Under each spring-mounted tray of a welding press runs a carriage that must pass round a fixed anvil. Datum: the tray's centre, x away from the press, y across, in mm.

- Four runner blocks at (±294, ±277), each with M4 threads on a 26 square.
- Four tray pins at (±255, ±243) slide in bought bushes, 16 outside and 10 long. Springs round them push down with up to 171 N each.
- The anvil and its sheet fill y ±221 and enter from the -x end. With the tray home they reach x 260.
- At home a stop meets the carriage at x 304, from inside; at the outer end another meets it at x 340. Both act at y 0, with 350 N.
- A rubber bumper with an M4 stud faces -x at y -277, at the end x -330.
- Greasy, dusty workshop air. 400 a year.

Since the anvil comes in from one end, the carriage is a U: two side bars and one cross bar, open toward the press. The cross bar lies between x 304 and 340, so its two faces are the two stop faces and no extra lugs are needed. At 350 N in the middle of its 518 mm span it sees about 21 N/mm².

I laser cut it from 10 mm S235, which matches the bushes' length and is thick enough for an M4 thread in its edge. Zinc plating guards it against damp.

The side bars are 36 mm wide over the runner blocks. The pins stand further in, so a rounded lug, 40 x 56 mm, grows inward at each one. The lugs end at y 228, 7 mm clear of the anvil's sheet. The 16 mm bush holes are reamed for a press fit, and sixteen 4.5 mm holes take the block screws.

The model, in FreeCAD:

```python
"""Carriage. A U that is open toward -x, so that it passes round the anvil."""

import math
import FreeCAD as App
import Part
from FreeCAD import Vector


def grid(us, vs):
    return [(u, v) for u in us for v in vs]


def both(u):
    return (-u, u)


CLEAR = {3: 3.4, 4: 4.5, 5: 5.5, 6: 6.6, 8: 9, 10: 11, 12: 13.5}
RAIL_Y = 277
BLOCK_HOLES = grid(both(13), both(13))
BLOCK_X = 294
CARRIAGE_T = 10
CARRIAGE_BAR = 36
TRAY_L = 660
TRAY_D = 590
CARRIAGE_END = 340
PINS = grid(both(255), both(243))
PIN_LUG = (40, 56)
PIN_BUSH_D = 16
BUMPER_STUD = (4, 10)


def pad(size, height, at, r):
    box = Part.makeBox(size[0], size[1], height, Vector(at[0] - size[0] / 2, at[1] - size[1] / 2, 0))
    return box.makeFillet(r, [e for e in box.Edges if e.BoundBox.ZLength > height / 2])


def boss(d, height, at):
    return Part.makeCylinder(d / 2, height, Vector(at[0], at[1], 0))


def about(centre, points):
    return [(centre[0] + u, centre[1] + v) for u, v in points]


BLOCKS = grid(both(BLOCK_X), both(RAIL_Y))
BLOCK_SCREWS = [hole for centre in BLOCKS for hole in about(centre, BLOCK_HOLES)]

plate = pad((TRAY_L / 2 + CARRIAGE_END, TRAY_D), CARRIAGE_T, ((CARRIAGE_END - TRAY_L / 2) / 2, 0), 4)
window = pad((2 * CARRIAGE_END, TRAY_D - 2 * CARRIAGE_BAR), CARRIAGE_T, (-CARRIAGE_BAR, 0), 10)
lugs = [pad(PIN_LUG, CARRIAGE_T, (x, y + math.copysign(13, y)), 12) for x, y in PINS]
carriage = plate.cut(window).multiFuse(lugs).removeSplitter()

holes = [boss(CLEAR[4], CARRIAGE_T, at) for at in BLOCK_SCREWS]
holes += [boss(PIN_BUSH_D, CARRIAGE_T, at) for at in PINS]
holes.append(Part.makeCylinder(BUMPER_STUD[0] / 2, BUMPER_STUD[1] + 3,
                               Vector(-TRAY_L / 2, -RAIL_Y, CARRIAGE_T / 2), Vector(1, 0, 0)))

result = carriage.cut(holes)
Part.show(result)
```
